Each half of a book cradle slides sideways on rail carriages and is locked by a hand lever. Under the lever there is a gap between the fixed plate below and the sliding plate above. Fill it, so that clamping doesn't bend the sliding plate.

- Gap: 16 mm, set by the carriages. Both plates are aluminium.
- An M6 stud stands up from the fixed plate through the middle of the gap.
- The sliding plate has a 6.6 mm wide slot round the stud and travels 60 mm across your part when unlocked.
- Clamping force: up to 2 kN.
- Free space round the stud: 30 mm in diameter.

Indoors, dry, set by hand now and then. 120 pieces a year.

The part is a plain sleeve in pure compression, and its height matters most: 16 mm, equal to the gap. Taller, it would lift the plate off its carriages' level; shorter, the lever would pull the plate down.

An outside diameter of 20 mm gives the slotted plate enough to sit on. The slot takes a 6.6 mm band out of the ring's face and leaves about 160 mm². At 2 kN that is 12.5 MPa, far below what 6061 aluminium bears.

The bore is 6.6 mm, an easy fit over the M6 stud. Turning from bar makes bore and end faces in one chucking, so the faces come out square to the stud. The upper outer edge has a 0.5 mm chamfer, so no sharp rim scrapes the plate that slides over it. Black anodising hardens the surface for the same reason.

CAD program (build123d, mm):

```python
"""Clamp spacer."""

from build123d import *

FLOOR = 55
SHAFT_H = 15
SHAFT_Z = FLOOR + SHAFT_H
PLATE_T = 8
SLIDE_Z = SHAFT_Z + SHAFT_H
SLIDE_TOP = SLIDE_Z + PLATE_T
HALF_Z = SLIDE_TOP + 16
CHAMFER = 0.5  # ends of turned pieces


def outline(*corners):
    """A polygon; a third number rounds that corner."""
    with BuildSketch() as sketch:
        Polygon(*[c[:2] for c in corners], align=None)
        for c in corners:
            if len(c) > 2 and c[2]:
                fillet(sketch.vertices().sort_by_distance(c[:2])[0], c[2])
    return sketch.sketch


def turned(*profile, mode=Mode.ADD):
    """Revolves corners (radius, z) about z."""
    revolve(Plane.XZ * outline(*profile), Axis.Z, mode=mode)


SPACER = (20, 6.6, HALF_Z - SLIDE_TOP)

out, bore, high = SPACER[0] / 2, SPACER[1] / 2, SPACER[2]
with BuildPart() as spacer:
    turned((bore, 0), (out, 0), (out, high - CHAMFER), (out - CHAMFER, high), (bore, high))

result = spacer.part
```
